- Hollow shaft that joins a robot joint's motor to its 100:1 reducer. Datum: the reducer's input face, z = 0, with z pointing away from it.
- Reducer: hub 42 mm across, standing 5.6 mm up to z = 0, bore 29, six M3 threads on a 37 mm circle.
- Motor's rotor: bore 51, z 1 to 28.
- Main bearing: 45 × 58 × 7, from z 32.5.
- Two clutch plates at z 42.9 and 46.3, bore 45 with two flats 43.6 apart. They pass 1.8 N m together.
- End ring at z 48.5, with a 1.5 mm deep spigot of 32 mm and six 3.2 mm holes in line with the M3 threads.
- Small bearing, 32 mm outside, z 43 to 47. The 25.4 mm tube that it steadies runs right through.
- 3,000 rpm, 2.4 N m, constant reversing. The arm feels this inertia 10,000-fold.
- 3,000 a year.

Inertia counts 10,000-fold, so the shaft is aluminium, about a third of steel's weight. The thinnest place is between the screw ways and the small bearing's seat: 18.5 − 1.6 − 16 = 0.9 mm. That calls for a strong alloy, 7075-T6.

Every seat is round about one axis, so it is turned from tube. The foot slips 4 mm over the reducer's hub and centres there. A 55 mm collar ends at z = 1 and stops the rotor, which is bonded on a 50.97 mm seat. The main bearing's journal is 0.01 mm over size for a light press.

Six 3.2 mm holes run from z = 0 to the far end on the 37 mm circle. One set of long screws can then clamp end ring, shaft and reducer together, with no second row of threads.

Two milled flats, 43.4 mm apart, drive the clutch plates with 0.2 mm play. They start just below the lower plate and lie midway between screw holes, where the wall is thickest.

The part in build123d (millimetres):

```python
"""Large rotor shaft. The reducer's input face, z = 0 in the brief, lies at z = -23 here; z points the same way."""

from collections import namedtuple
from dataclasses import dataclass
from build123d import *

PITCH = {2: 0.4, 3: 0.5, 4: 0.7, 6: 1, 8: 1, 10: 1.5, 12: 1, 16: 1.5}  # M8, M12 and M16 are the fine threads of sockets and glands
LEAD = 0.4  # lead-in chamfer
TIGHT = 0.005  # on the radius of a bearing's journal
HOOP_T = 1.5
BOARD_T = 1.6
LANE, SWEEP = 2.6, 2  # trunk and camera line lie this far to each side of a tube's axis, and this far back before they bend out of it
CAMERA_PLUG = (15, 5, 7)
STRAP_BACK = 3.1


@dataclass(eq=False)
class Joint:
    """One size of joint module. Its origin is where the port's axis crosses its own; z runs to the cap and x into the port. Round sizes are radii."""

    name: str
    r: float
    top: float
    offset: float  # to the axis of the housing that its output carries
    neck: float  # where the port's hoop begins
    hoop: float
    port: float
    blend: float
    band_low: tuple  # heights opposite the port and at the port
    band_high: tuple
    crown: float  # radius of the cap's edge
    socket: float
    m: int  # thread of the main screws
    rim_screws: int
    plate: float
    gear_flange: float
    gear_flange_t: float
    gear_bolts: float
    gear_body: float
    gear_depth: float
    gear_out: float
    gear_length: float
    gear_bore: float
    gear_shaft: float
    output: float
    output_bolts: float
    input: float
    input_bolts: float
    stator: float
    stack: float
    coil: float
    air_gap: float
    rotor_bore: float
    carrier: float
    journal: float
    bearing: float
    web: float
    brake: float  # added to the radii of the brake
    tube: float  # at its turned ends
    tube_stock: float
    tube_bearing: float
    board_post: float
    cap_post: int  # length of the cap's standoffs
    plate_post: int  # length of the cable plate's standoffs
    cap_screws: tuple
    lead_out: int  # where the motor's leads leave
    trunk: float  # diameter of the cable for power, bus and stop lines
    plug: tuple  # its connector, which passes through the cable tube: mated length, width, height
    wire: float  # diameter of a motor lead
    slip: float  # N m at which the ratchet slips

    def __post_init__(s):
        s.face = s.neck + s.hoop
        s.hoop_seat = s.port - HOOP_T + 0.5
        s.mate = s.face - s.offset
        s.skirt = s.mate + 0.5
        s.out_z = s.mate - s.hoop + s.plate
        s.seat = s.out_z + s.gear_out
        s.ring = (s.seat + 3, s.seat + 9.3)
        s.in_z = s.out_z - 1 + s.gear_length
        s.stack_z = s.in_z + 3
        s.ceiling = s.stack_z + s.stack + s.coil + 1
        s.deck = s.ceiling + 4
        s.shaft_end = s.deck + 12
        s.tube_bearing_z = s.shaft_end - 1.5 - TUBE_BEARING_W
        s.tube_bore = s.tube - 1.05
        s.encoder_z = s.deck + 19
        s.board_z = s.deck + DISC_T + BOARD_POST + BOARD_SHIM
        s.board_top = s.board_z + BOARD_T
        s.post = s.carrier + 3.5  # the cap's standoffs: the corners of their nuts pass the carrier by 0.3
        s.cap_seat = s.deck + DISC_T + s.cap_post
        s.boss = BOSS_R + s.brake
        s.guide = (s.stator - 1.2 + s.carrier) / 2  # the guide pins stand in the middle of the carrier's wall
        s.axle = s.guide + AXLE_BACK
        s.lining = s.journal + LINING_W
        s.clamp = round(1000 * s.slip / (LINING_FRICTION * (s.journal + s.lining)))  # newtons on the two linings
        s.drop = s.carrier + 4  # where the cables pass the motor
        s.bend = round(3.1 * s.trunk)
        s.camera_y = LANE - (s.plug[1] + CAMERA_PLUG[1]) / 2 - 1.1
        s.trunk_z = s.board_top + s.plate_post - s.trunk / 2
        s.ties = (SWEEP - s.bend - 1, s.tube + 1.7 + s.plug[0] + STRAP_BACK)  # x of the ties on the trunks from the tube and from the port
        s.brow = max(s.drop - s.bend, s.ties[1] - 0.9)  # where the cables turn down off the board


DISC_T = 1.52
BOSS_R, BOSS_H = 23.5, 5  # the released blocks lie 0.3 over this boss, which keeps their ring from tipping
ENGAGE_T = 1.9
ENGAGE_Z = BOSS_H + 0.3
ENGAGE_CLEAR = 0.6
RATCHET_Z = ENGAGE_Z + ENGAGE_T + ENGAGE_CLEAR
LINING_W = 4
LINING_T = 0.5
LINING_FRICTION = 0.4
PLATE_T = 0.91
SHAFT_FLAT = 0.8
LININGS_Z = (RATCHET_Z - LINING_T, RATCHET_Z + DISC_T)
PLATES_Z = (LININGS_Z[0] - PLATE_T, LININGS_Z[1] + LINING_T)
AXLE_BACK = 5.1
SHAFT_SCREWS = range(15, 360, 60)
SHAFT_FLAT_TURN = 45
BEARING_W = 7
TUBE_BEARING_W = 4
BOARD_POST, BOARD_SHIM = 20, 0.5  # shims of 0.1 to 1 set the readers 0.5 over the motor's ring; the tube's end puts the output's ring level with it
LARGE = Joint("Large", r=60, top=68, offset=146, neck=61.5, hoop=9, port=58.5, blend=14, band_low=(-8, 60.5), band_high=(10, 63.5), crown=4,
              cap_screws=(45, 135, 225, 315),
              socket=53.5, m=4, rim_screws=12, plate=7,
              gear_flange=57.5, gear_flange_t=9, gear_bolts=51, gear_body=45, gear_depth=27.5, gear_out=21, gear_length=55.5, gear_bore=14.5, gear_shaft=17.5,  # size 25
              output=38, output_bolts=28.5, input=21, input_bolts=18.5,
              stator=42.5, stack=23, coil=5.5, air_gap=31.5, rotor_bore=25.5,
              carrier=47.5, journal=22.5, bearing=29, web=3, brake=12, tube=12.5, tube_stock=25.4 / 2, tube_bearing=16, slip=1.8,
              board_post=51.6, cap_post=42, plate_post=6, lead_out=245, trunk=5.5, plug=(17, 17, 6.5), wire=2.4)
CUT = Mode.SUBTRACT
Holes = namedtuple("Holes", "label kind d depth places blind pointed", defaults=[False, True])  # kind: drill, flat, tap, ream or sink; z of a place points out of the work; pointed: ends in the drill's cone


def spaced(n, start=0):
    return [start + 360 * k / n for k in range(n)]


def axial(r, z, angles, way=1):
    """Places on a circle that look up or down."""
    return [Rot(0, 0, a) * Pos(r, 0, z) * Rot(90 - 90 * way, 0, 0) for a in angles]


def turned(points, mode=Mode.ADD, at=Location(), rounds=()):
    """Revolves an outline of (radius, z) about the z of a place; rounds: (corner's number, radius)."""
    with BuildSketch(Plane(at * Plane.XZ.location)) as outline:
        with BuildLine():
            Polyline(*points, close=True)
        make_face()
        for corner, radius in rounds:
            fillet(outline.vertices().sort_by_distance((*points[corner], 0))[0], radius)
    return revolve(outline.sketch, at.z_axis, mode=mode)


def pilot(h):
    """Diameter and full depth of the drill that goes first."""
    if h.kind == "tap":
        return round(h.d - PITCH[h.d], 1), h.depth + (3 if h.pointed else 1.5) * PITCH[h.d]
    if h.kind == "ream":
        return round(h.d - (0.2 if h.d < 13 else 0.5), 1), h.depth + 1
    return h.d, h.depth


def drilled(patterns):
    for h in patterns:
        first, deep = pilot(h)
        outline = [(0, 0), (h.d / 2, 0), (h.d / 2, -h.depth), (0, -h.depth)]
        if h.blind:
            outline[3:] = [(first / 2, -h.depth), (first / 2, -deep)] * (deep > h.depth) + [(0, -deep - 0.3 * first * h.pointed)]
        if h.kind == "sink":
            outline[:2] = [(0, 0.1), (h.d + 0.2, 0.1), (h.d / 2, -h.d / 2 - 0.1)]
        tool = turned(outline, Mode.PRIVATE)
        with Locations(*h.places):
            add(tool, mode=CUT)


def shaft_outline(s):
    foot, socket, collar, hub, journal, free = s.in_z - 4, s.input + 0.01, s.rotor_bore + 2, s.rotor_bore - 0.015, s.journal + TIGHT, s.journal - 0.05
    seat = s.tube_bearing - TIGHT
    return [(socket + LEAD, foot), (collar, foot), (collar, s.stack_z - 2), (hub, s.stack_z - 2), (hub, s.ceiling - 1.5), (s.journal + 1.2, s.ceiling),
            (journal, s.ceiling), (journal, s.ceiling + BEARING_W), (free, s.ceiling + BEARING_W + 0.5), (free, s.shaft_end - LEAD), (free - LEAD, s.shaft_end),
            (seat + 0.3, s.shaft_end), (seat, s.shaft_end - 0.3), (seat, s.tube_bearing_z), (s.gear_bore, s.tube_bearing_z), (s.gear_bore, s.in_z), (socket, s.in_z), (socket, foot + LEAD)]


def shaft_bolts(s, z):
    return axial(s.input_bolts, z, SHAFT_SCREWS)


def shaft_holes(s):
    return [Holes("shaft screws", "drill", 3.2, s.shaft_end - s.in_z, shaft_bolts(s, s.shaft_end))]


def shaft_flats(s):
    """Distance from the axis and floor of the two flats that drive the friction plates."""
    return s.journal - SHAFT_FLAT, s.deck + PLATES_Z[0] - 0.5


s = LARGE

with BuildPart() as part:
    turned(shaft_outline(s))
    across, floor = shaft_flats(s)
    with Locations(*axial(across, floor, spaced(2, SHAFT_FLAT_TURN))):
        Box(2, s.journal, s.shaft_end - floor, align=(Align.MIN, Align.CENTER, Align.MIN), mode=CUT)
    drilled(shaft_holes(s))

result = part.part
```
